A pump's tensioner bar swings down on to its stop and must snap shut there, until a finger releases it. Take the latch's pivot as datum, x right and z up; it is a 4 mm shoulder screw that leaves 5 mm for the latch and a thin washer beside it. The closed bar's right edge is at x = 1 and its top at z = 12. It comes down on an arc about an axis at x = -58, z = 8, and the tubes lift it with up to 20 N. A fixed 2.5 mm pin stands at x = 4.3, z = -9.2. A spring pushes to the right with 13 N at z = -8.3, where its end should rest at x = -3.7, and the bracket's side is at x = -6. Splashes of reagent are possible. 400 a year are needed.

All the working edges lie in one plane, so the latch is a flat profile, laser cut from 5 mm 6061-T6 and anodised. Only the 4.2 mm pivot hole is drilled.

- **Hook:** it reaches 1.4 mm over the bar with 0.4 mm of clearance above it. It sits almost straight above the pivot, so a lifting bar barely turns it. At worst the force acts 0.4 mm to the wrong side, and 20 N makes 8 N mm.
- **Closing:** the spring gives 13 x 8.3 = 108 N mm and holds the lower leg against the pin. A long bevel above the hook lets the falling bar push the latch aside. The hook's underside lies at z = 12.4, 0.4 mm above the bar, to suit a laser cut: the gap shrinks to 0.36 mm as the hook swings in, and the cut edge can lie 0.2 mm off its place from the drilled hole. With a gap of 0.1 mm, only 0.06 mm would be left, and a low hook would stop against the bar's side and not shut. In return, the bar can lift 0.4 mm.
- **Release:** the lever rises 33 mm above the pivot and has a finger tab to the right. Pushing its top sideways takes 108 / 33, about 3 N, at first, if no tubes lift the bar. When they lift it with 20 N, friction of about 0.3 at the hook adds 20 x 0.3 x 12.4 = 74 N mm, and the bar's edge, 1 mm to the closing side, adds 20 N mm: that takes 202 / 33, about 6 N, still easy for a finger.
- **Limit:** after 12 degrees the heel meets the bracket, so the spring can't be crushed.

The outline needs no bending, and its outer corners are rounded for the finger.

The model, in build123d:

```python
"""Long latch. The origin lies on the axis of the bar's arc, so the pivot is at x = 58, z = -8."""

from build123d import *

BAR_X = (24, 59)
BAR_Z = (-3, 4)
BRACKET_Z = -20
LATCH_AT = (58, -8)
LATCH_Y = (-24.8, -19.8)
LATCH_HOOK = 1.5
LATCH_STOP = (62.25, -17.2)
SPRING_X = (40, 54.3)
PIN_D = 2.5
SHOULDER_L = 6
CUT = Mode.SUBTRACT
WAYS = {"+X": (1, 0, 0), "-X": (-1, 0, 0), "+Y": (0, 1, 0), "-Y": (0, -1, 0), "+Z": (0, 0, 1), "-Z": (0, 0, -1)}
HOME = Location()


def seats(way, *points):
    """Places whose z points the given way: out of the work, for a screw."""
    return [Plane(p, x_dir=(0, 1, 0) if way[1] == "X" else (1, 0, 0), z_dir=WAYS[way]).location for p in points]


def rect(u, v, r=0):
    return [(u[0], v[0], r), (u[1], v[0], r), (u[1], v[1], r), (u[0], v[1], r)]


def outline(corners, plane=Plane.XY):
    """A polygon; a third number rounds its corner."""
    area = sum(a[0] * b[1] - b[0] * a[1] for a, b in zip(corners, corners[1:] + corners[:1]))
    corners = corners if area > 0 else corners[::-1]
    with BuildSketch(plane) as sketch:
        Polygon(*[c[:2] for c in corners], align=None)
        for c in corners:
            if c[2:] and c[2]:
                fillet(sketch.vertices().sort_by_distance((c[0], c[1], 0))[0], c[2])
    return sketch.sketch


def prism(axis, corners, span, mode=Mode.ADD, taper=0):
    """An outline drawn square to the axis, as (y, z), (x, z) or (x, y), and extruded from span[0] to span[1]."""
    plane = {"X": Plane.YZ.offset(span[0]), "Y": Plane.XZ.offset(-span[0]), "Z": Plane.XY.offset(span[0])}[axis]
    way = ("+" if span[1] > span[0] else "-") + axis
    if taper:
        face = outline(corners, plane).face()
        face = face if face.normal_at().dot(Vector(WAYS[way])) > 0 else -face
        return extrude(face, abs(span[1] - span[0]), taper=taper, mode=mode)
    return extrude(outline(corners, plane), abs(span[1] - span[0]), dir=WAYS[way], mode=mode)


def turned(profile, places=(HOME,), mode=Mode.ADD):
    """A profile of (radius, z) revolved about each place's z."""
    with BuildPart() as shape:
        revolve(outline(profile, Plane.XZ), Axis.Z)
    add([shape.part.solid().moved(p) for p in places], mode=mode)


def bore(places, d, start, end):
    turned(rect((0, d / 2), (-end, -start)), places, CUT)


EAR_Y = (LATCH_Y[0] - 5.2, LATCH_Y[0] - 0.2)
LATCH_PIVOT = seats("+Y", (LATCH_AT[0], EAR_Y[1] + SHOULDER_L, LATCH_AT[1]))
lever = [(64.5, -8, 3), (64.5, 7, 3), (76, 7, 3), (76, 14, 3), (66, 15, 3), (65.5, 25, 3), (58.5, 25, 3)]

edge, below, heel, leg = BAR_X[1] + 0.1, BAR_Z[1] + 0.4, BRACKET_Z + 0.5, LATCH_STOP[0] - PIN_D / 2  # the cut hook can lie 0.2 mm too low
tip = edge - LATCH_HOOK
with BuildPart() as latch:
    prism("Y", [(SPRING_X[1], -4.5), (SPRING_X[1], heel), (leg, heel, 1), (leg, -15), *lever, (tip + 1, 14), (tip, below + 0.6), (tip, below), (edge, below), (edge, -3.2)], LATCH_Y)
    bore(LATCH_PIVOT, 4.2, 0, SHOULDER_L)

result = latch.part
```
